The robot's drives, computer and power supplies mount on this panel, wired on the bench and then slid into the cabinet from behind. Datum: centre of the cabinet floor at the front cover's inner face, mm.

- Side ribs: inner faces at ±290, 10 thick. M4 countersunk screws, 14 long, come through them 56 back, 65 and 435 up.
- Fans: two, 120 square, at ±186, 383 up, blowing in through the front cover, whose slots span 130 at each. Each has two M4 screws, at opposite corners of a 105 square.
- Roof: 588 up, with a 58 radius bend to the front cover.
- Units, each on two M4 screws at mid-width, 7 above and 7 below it (width × height): three drives 40 × 150, wheel drive 140 × 140, charger 100 × 200, computer 200 × 130, two contactors 50 × 64, relay 23 × 100, converter 60 × 100, fuse blocks 56 × 100, 70 × 84 and 36 × 84.
- Circuit board: 110 × 70, on four standoffs, 5 in from its edges.

Total 8 kg, shaken on turf. The panel is the earthing point. Two a year.

Nobody can reach a nut between this panel and the front cover, so every unit screws into the panel itself. That sets 4 mm sheet: an M4 thread gets 4 / 0.7 = 5.7 turns, where 2 mm would give under three.

It is 5052, laser-cut and bent. Two 38 mm flanges fold back along the ribs. They stiffen the panel and take the four side screws, whose last 4 mm fill the flange. They measure 579 ± 0.5 mm over all: the room between the ribs is 580 mm, and a panel made to just that jams when it is bent slightly wide. The side screws draw up the play. Above the flanges a flat strip, 540 mm wide, carries the contactors, small units and board, and ends 7 mm under the curve of the roof's bend.

Two 114 mm holes pass the fans' air. With the holes alone, most of that air would come from the cabinet itself: the panel stands 33 mm behind the front cover, and the gap is open below over 580 × 33 = 19,140 mm², nearly as much as both holes together. So a ring of soft neoprene foam, 35 mm thick, 135 mm inside and 155 mm outside, is glued to the panel's front round each hole, and closes on the cover round the slots. It goes on at the bench after the fans, as it covers the tips of their screws, which stand 1 mm out. A cover put on after the panel is lowered 5 mm forward of its place and then pushed back, so that it doesn't drag the rings. A pressed stud near the lower right is the common earth, and the sheet stays uncoated so that contact is metal to metal. Standoffs for the board are pressed in too.

The part in build123d (millimetres):

```python
"""Gear plate, drawn in the robot's frame: +x forward, +y left, +z up.
The brief's datum lies at (-457, 0, 415). The cabinet's door is at the back."""

import math
from typing import NamedTuple
from build123d import *

UP, DOWN, FORE, AFT, LEFT, RIGHT = (0, 0, 1), (0, 0, -1), (1, 0, 0), (-1, 0, 0), (0, 1, 0), (0, -1, 0)
HERE = Location()
CUT = Mode.SUBTRACT
DOWEL_FIT = 0.02  # the pressed stud's hole is so much under size
SKIN = 2  # covers of aluminium sheet


class Fixing(NamedTuple):
    """A set of like screws: their kind and size, the way they point, and where their heads bear."""
    kind: str
    d: float
    length: float
    way: tuple
    points: list

    def at(self, place):
        """The same screws, seen from the frame in which their own frame stands at place."""
        return self._replace(way=turned(place, self.way), points=[moved(place, p) for p in self.points])


def moved(place, point):
    return tuple(round(c, 4) + 0.0 for c in (place * Pos(*point)).position)


def turned(place, way):
    return tuple(round(c, 8) + 0.0 for c in (place * Pos(*way)).position - place.position)


def grid(xs, ys, zs):
    xs, ys, zs = (v if isinstance(v, (list, tuple)) else [v] for v in (xs, ys, zs))
    return [(x, y, z) for x in xs for y in ys for z in zs]


def both(half, middle=0):
    return [middle - half, middle + half]


CABINET_HALF = 302
RIB_T = 10
RIB_Y = CABINET_HALF - SKIN - RIB_T / 2
VENT_Y, VENT_Z = 186, 798
PLATE_X, PLATE_T = -490, 4
PLATE_PLAY = 0.5  # between each flange and its rib; the panel is bent to 579 +- 0.5 over all
PLATE_SCREWS = Fixing("Flat", 4, 14, RIGHT, grid(-513, CABINET_HALF - SKIN, [480, 850]))
FAN_SCREWS = Fixing("Button", 4, 30, FORE, [(PLATE_X - PLATE_T - 25, y + u, VENT_Z + v) for y in both(VENT_Y) for u, v in ((-52.5, -52.5), (52.5, 52.5))])
UNITS = {  # on the gear plate: width, height, depth, and the places (y, z)
    "Servo drive": (40, 150, 100, [(-205, 600), (-150, 600), (-95, 600)]),
    "Branch fuses": (56, 100, 45, [(-41, 600)]),
    "Wheel drive": (140, 140, 40, [(62, 600)]),
    "Charger": (100, 200, 60, [(195, 600)]),
    "Computer": (200, 130, 60, [(0, 790)]),
    "Contactor": (50, 64, 60, [(-210, 920), (-150, 920)]),
    "Safety relay": (23, 100, 110, [(-95, 920)]),
    "Converter": (60, 100, 35, [(-35, 920)]),
    "Fuse holder": (70, 84, 35, [(35, 920)]),
    "Logic fuses": (36, 84, 35, [(92, 920)]),
}
BOARD_SIZE = (110, 70)
BOARD_T = 1.6
BOARD_AT = (170, 920)
EARTH_AT = (-255, 480)
BOARD_SCREWS = Fixing("Cap", 3, 6, DOWN, grid(both(BOARD_SIZE[0] / 2 - 5), both(BOARD_SIZE[1] / 2 - 5), BOARD_T))


def outline(points):
    """A face in XY through corners (x, y) or (x, y, radius)."""
    corners = []
    for k, p in enumerate(points):
        here = Vector(*p[:2])
        if len(p) < 3 or not p[2]:
            corners.append((here, None, here))
            continue
        back, on = ((Vector(*points[j % len(points)][:2]) - here).normalized() for j in (k - 1, k + 1))
        half = math.acos(back.dot(on)) / 2
        run = p[2] / math.tan(half)
        corners.append((here + back * run, here + (back + on).normalized() * (p[2] / math.sin(half) - p[2]), here + on * run))
    edges = []
    for (start, middle, end), following in zip(corners, corners[1:] + corners[:1]):
        if middle is not None:
            edges.append(Edge.make_three_point_arc(start, middle, end))
        if (following[0] - end).length > 1e-6:
            edges.append(Edge.make_line(end, following[0]))
    return Face(Wire(edges))


def beside(line, gap):
    """The open line moved to its left by gap; its radii follow."""
    points = [Vector(*p[:2]) for p in line]
    ways = [(b - a).normalized() for a, b in zip(points, points[1:])]
    out = []
    for p, corner, a, b in zip(points, line, ways[:1] + ways, ways + ways[-1:]):
        q = p + Vector(-a.Y - b.Y, a.X + b.X) * (gap / (1 + a.dot(b)))
        out.append((q.X, q.Y, corner[2] - gap * math.copysign(1, a.cross(b).Z) if any(corner[2:]) else 0))
    return out


def band(line, thickness):
    """The section of a bent sheet that lies to the left of the line."""
    return line + beside(line, thickness)[::-1]


def prism(axis, points, start, end, mode=Mode.ADD, at=HERE):
    """Extrudes an outline, or a list of them, along x (y, z), y (x, z) or z (x, y)."""
    plane, way = {"x": (Plane.YZ, FORE), "y": (Plane.XZ, LEFT), "z": (Plane.XY, UP)}[axis]
    faces = [outline(p) for p in (points if isinstance(points[0], list) else [points])]
    extrude([f.moved(at * Pos(Vector(way) * start) * plane.location) for f in faces], end - start, dir=Axis((0, 0, 0), way).located(at).direction, mode=mode)


def block(x0, x1, y0, y1, z0, z1, mode=Mode.ADD, at=HERE):
    with Locations(at * Pos(min(x0, x1), min(y0, y1), min(z0, z1))):
        Box(abs(x1 - x0), abs(y1 - y0), abs(z1 - z0), align=Align.MIN, mode=mode)


def rounds(points, way, d, length, mode=Mode.ADD):
    with Locations(*(Plane(p, z_dir=way).location for p in (points if isinstance(points, list) else [points]))):
        Cylinder(d / 2, length, align=(Align.CENTER, Align.CENTER, Align.MIN), mode=mode)


def holes(points, way, d, depth):
    rounds(points, way, d, depth, CUT)


def tapped(*fixings, beyond=None):
    """Threads, drilled on past the screws' tips; pilot holes for tapping screws."""
    for f in fixings:
        holes(f.points, f.way, 0.8 * f.d if f.kind == "Tapping" else f.d, f.length + (f.d + 1 if beyond is None else beyond))


def opposite(fixing, middle=0):
    """The same screws on the other side of the plane y = middle."""
    x, y, z = fixing.way
    return fixing._replace(way=(x, -y, z), points=[(x, 2 * middle - y, z) for x, y, z in fixing.points])


def pair(fixing):
    return fixing, opposite(fixing)


def wrap(reach, half, radius):
    """A U in plan, closed at x = 0 and open toward -x."""
    return [(-reach, -half), (0, -half, radius), (0, half, radius), (-reach, half)]


def on_plate(y, z):
    """A place on the gear plate's rear face, with +z toward the door."""
    return Plane((PLATE_X - PLATE_T, y, z), x_dir=RIGHT, z_dir=AFT).location


def unit_screws(name):
    """Through the unit's two tabs, from the door's side."""
    return Fixing("Button", 4, 6, DOWN, grid(0, both(UNITS[name][1] / 2 + 7), 2))


half = RIB_Y - RIB_T / 2
with BuildPart() as p:
    prism("z", band(wrap(38, half - PLATE_PLAY, 5 + PLATE_T), PLATE_T), 450, 880, at=Pos(PLATE_X, 0, 0))
    block(PLATE_X - PLATE_T, PLATE_X, -half + 20, half - 20, 880, 990)
    holes(grid(PLATE_X, both(VENT_Y), VENT_Z), AFT, 114, PLATE_T)  # a foam ring, glued on in front round each, closes the gap to the cover
    holes((PLATE_X, *EARTH_AT), AFT, 4 - DOWEL_FIT, PLATE_T)
    holes(BOARD_SCREWS.at(on_plate(*BOARD_AT)).points, FORE, 4.2, 2 * BOARD_T + PLATE_T)
    tapped(*pair(PLATE_SCREWS), FAN_SCREWS, *(unit_screws(name).at(on_plate(*place)) for name, unit in UNITS.items() for place in unit[3]))

result = p.part
```
